- Base and belly of a lifting robot's welded frame; 150 a year, indoors. Datum: centre; x right, y rear, mm.
- Walls on top: main box x ±230, y ±214; bays x ±98, forward to −379, rearward to 383.
- Four lift screws at (±174, ±170), each pressing down up to 1,600 N through a 66 flange; body 42, four M5 on a 55 circle at 45°.
- Wheels: |x| 148–230, |y| to 85.
- Right gearbox swings through x 72–148, y −102 to 52; the left one through x −148 to −72, y −56 to 106. Suspension beams: |x| 136–146, y −60 to 39.
- Belt idlers, M6, at (48, ±147), (−48, 147), adjustable ±5 along y.
- Lift-drive posts, M6: x −90, −6; y −117, −185.
- Charge block below: M4 at (±26, 348); lead at (−30, 326).
- M4 equipment screws: (±37, ±60); (±34, 228/282); (83, 228/282); (−76, 235/275); (−218/−156, 112); (±64, −348/−272); (167/181, 108).

One plate can carry every wall and close the belly at once, so I cut it whole by laser from 5 mm S235. The main box is 460 x 428. A tongue 196 wide runs to y ±394 and floors both bays.

The lift screws bring heavy loads. Each stands 44 from a cross wall's outer face and 56 from a side wall's, so the walls take the load after a short span. Their bodies pass through 42.4 holes while the flanges bear on top.

Gearbox openings start at |x| 69, which leaves 3 to the swinging parts and a strip 138 wide between them. Narrow slots beside the wheel openings let the suspension beams through.

Idler holes are slots 16.6 long, which gives the 10 of belt adjustment. Equipment screws go into M4 threads in the plate itself: 5 mm holds seven turns, so no nuts are needed under the belly. These threads are drilled and tapped in a jig after cutting.

The model, in CadQuery:

```python
"""Floor plate."""

import math

import cadquery as cq

FLOOR_T = 5
FLOOR_END = 394
FRAME_X = 230
FRAME_Y = 214
FRAME_T = 4
BAY_X = 94
WELL_R = 85
WELL_X = 148
COVER_ROOM = 7  # from a gear cover to the floor plate's edge, past which the heads of its screws swing
MOTOR_FACE = 76
SCREW_X = 174
SCREW_Y = 170
BLOCK_CIRCLE = 55
BLOCK_D = 42
WAIST_X = 48
WAIST_Y = 147
LIFT_DRIVE_AT, IDLERS = (-WAIST_X, -WAIST_Y), [(WAIST_X, -WAIST_Y), (WAIST_X, WAIST_Y), (-WAIST_X, WAIST_Y)]
IDLER_SLOT = 10
LIFT_POSTS = [(u * 42, y) for u in (-1, 1) for y in (-30, 38)]
SWITCH_Y = 130
SWITCH_FEET = [(SCREW_X + u * 7, SWITCH_Y - 22) for u in (-1, 1)]
LEAD_HOLE = 10
STANDBY_AT, STANDBY_EARS, RELAY_AT, RELAY_EARS = (-187, 112), 62, (-76, 255), 40
CONVERTERS = [(-37, 0), (37, 0)]
CONVERTER_EARS = 120
CONTACTORS = [(34, 255), (-34, 255)]
CONTACTOR_EARS = 54
RESISTOR_AT, RESISTOR_EARS = (83, 255), 54
COMPUTER_AT, COMPUTER_EARS = (0, -310), (128, 76)
CONTACTS_AT = (0, 348)
CONTACTS_LEAD_AT = (-30, 326)
CONTACT_SCREWS = 52
CLEAR = {3: 3.4, 4: 4.5, 5: 5.5, 6: 6.6, 8: 9}


def corners(x, y):
    """Four spots at (+-x, +-y), anticlockwise from the front left."""
    return [(-x, -y), (x, -y), (x, y), (-x, y)]


def pattern(w, d, at=(0, 0)):
    return [(at[0] + x, at[1] + y) for x, y in corners(w / 2, d / 2)]


def pair(apart, at=(0, 0), along="y"):
    return [(at[0] + u * apart / 2 * (along == "x"), at[1] + u * apart / 2 * (along == "y")) for u in (-1, 1)]


def polar(radius, angle, at=(0, 0)):
    return (at[0] + radius * math.cos(math.radians(angle)), at[1] + radius * math.sin(math.radians(angle)))


def circle_of(d, count, start=45, at=(0, 0)):
    return [polar(d / 2, start + 360 * k / count, at) for k in range(count)]


def rounded_plates(w, d, r, spots=((0, 0),)):
    """Plates of the floor's thickness with rounded corners, one at each spot."""
    return cq.Workplane("XY").pushPoints(list(spots)).rect(w, d).extrude(FLOOR_T).edges("|Z").fillet(r)


def both_ways(spots):
    """The spots of the right drive module, and those of the left one, which is turned half round."""
    return spots + [(-x, -y) for x, y in spots]


def both_sides(spots):
    return spots + [(-x, y) for x, y in spots]


def converter_screws():
    return [spot for at in CONVERTERS for spot in pair(CONVERTER_EARS, at)]


def floor_part_screws():
    return [spot for at in CONTACTORS for spot in pair(CONTACTOR_EARS, at)] + pair(RESISTOR_EARS, RESISTOR_AT) + pair(RELAY_EARS, RELAY_AT) + pair(STANDBY_EARS, STANDBY_AT, "x") + pattern(*COMPUTER_EARS, COMPUTER_AT)


def lift_posts():
    return [(LIFT_DRIVE_AT[0] - x, LIFT_DRIVE_AT[1] - y) for x, y in LIFT_POSTS]


def make_floor_plate():
    """Closes the belly under the main box and both bays; only wheels, gearboxes, suspension beams and the lift screws' bodies reach through."""
    wells = (
        cq.Workplane("XY")
        .pushPoints(both_sides([(FRAME_X, 0)]))
        .rect(2 * (FRAME_X - WELL_X), 2 * WELL_R)
        .extrude(FLOOR_T)
    )
    gearboxes = rounded_plates(
        WELL_X - MOTOR_FACE + COVER_ROOM, 172, 5, both_ways([((MOTOR_FACE - COVER_ROOM + WELL_X) / 2, -25)])
    )
    beams = rounded_plates(16, 180, 5, both_sides([(WELL_X - 8, -30)]))
    # belt tension
    idler_slots = cq.Workplane("XY").pushPoints(IDLERS).slot2D(CLEAR[6] + IDLER_SLOT, CLEAR[6], 90).extrude(FLOOR_T)

    floor = (
        cq.Workplane("XY")
        .rect(2 * FRAME_X, 2 * FRAME_Y)
        .extrude(FLOOR_T)
        .union(rounded_plates(2 * (BAY_X + FRAME_T), 2 * FLOOR_END, 10))
        .cut(wells)
        .cut(gearboxes)
        .cut(beams)
        .cut(idler_slots)
    )
    blocks = corners(SCREW_X, SCREW_Y)
    return (
        floor.faces(">Z")
        .workplane(origin=(0, 0, 0))
        .pushPoints(blocks)
        .hole(BLOCK_D + 0.4)
        .pushPoints([hole for spot in blocks for hole in circle_of(BLOCK_CIRCLE, 4, at=spot)])
        .hole(CLEAR[5])
        .pushPoints(lift_posts())
        .hole(CLEAR[6])
        .pushPoints([CONTACTS_LEAD_AT])
        .hole(LEAD_HOLE + 4)
        .pushPoints(pair(CONTACT_SCREWS, CONTACTS_AT, "x"))
        .hole(CLEAR[4])
        .pushPoints(converter_screws() + floor_part_screws() + SWITCH_FEET)
        .hole(4)
    )


result = make_floor_plate()
```
